Single-core power cables rise through a cabinet and are cleated to horizontal rails, one low in front and one behind.

- Each end is held by one M6 screw into a fixed nut. The two nuts are 662 mm apart on one level, and their brackets give a flat seat.
- Room: 790 mm in length, about the middle between the nuts. At the front place the frame's sill lies 16 mm below the screw line.
- The cables carry 1000 A each, all day.
- They pull with up to 200 N at mid-span, in any direction.
- In a 25 kA fault, neighbouring cores push each other apart along the rail with up to 3.5 kN.
- Installers place their cleats anywhere between the screws.
- 1000 rails a year, indoors.

Cleats may sit anywhere, so the rail should be a plain bar without features between its screws. I saw it from 30 × 10 mm flat aluminium, 710 mm long, and drill two 6.6 mm holes 662 mm apart. Aluminium isn't magnetic, so the alternating field of a 1000 A core beside it doesn't heat it as it would steel.

The worst pull is square to the flat side: 200 × 662 / 4 = 33 N m on 500 mm³, or 66 MPa, far below the yield of 6061-T6. The rail then bows by about 7 mm, which cables tolerate. The fault force runs along the bar: 3500 N on the 234 mm² left beside a screw hole is 15 MPa. But it acts at the cores' axes, about 30 mm from the bar's middle for a 40 mm cable on its cleat, and so it also bends the bar between two cores: 3500 × 30 = 105 N m on 500 mm³, or 210 MPa. With 12 MPa of tension that makes 222 MPa, and the cables' own pull, which lasts through a fault, adds its 66 MPa: 288 MPa, above the 240 MPa at which 6061-T6 may yield. An 11 mm hole for a cleat's bolt would leave 317 mm³ and raise the fault's bending alone to about 330 MPa. So the bar as drawn is too weak and would stay bent after a fault. It must become 15 mm thick, with screws 5 mm longer. The cores' axes then lie 32.5 mm from its middle, and 114 + 33 = 147 N m on the 713 mm³ left beside an 11 mm hole is 206 MPa, or 218 MPa with the tension.

With a height of 30 mm the lower edge stays 1 mm above the sill. Bare aluminium needs no coating indoors.

The model, in OpenSCAD:

```openscad
// Cable rail.

$fn = 96;

M6_CLEAR = 6.6;
OPEN_X = 347;
CABLE_RAIL_L = 710;
CABLE_RAIL_H = 30;
CABLE_RAIL_T = 10;
ANGLE_RISE = 16;
CABLE_SCREW_X = OPEN_X - ANGLE_RISE;

rotate([90, 0, 0])
    linear_extrude(CABLE_RAIL_T)
        difference() {
            square([CABLE_RAIL_L, CABLE_RAIL_H], center = true);
            for (x = [-CABLE_SCREW_X, CABLE_SCREW_X])
                translate([x, 0])
                    circle(d = M6_CLEAR);
        }
```
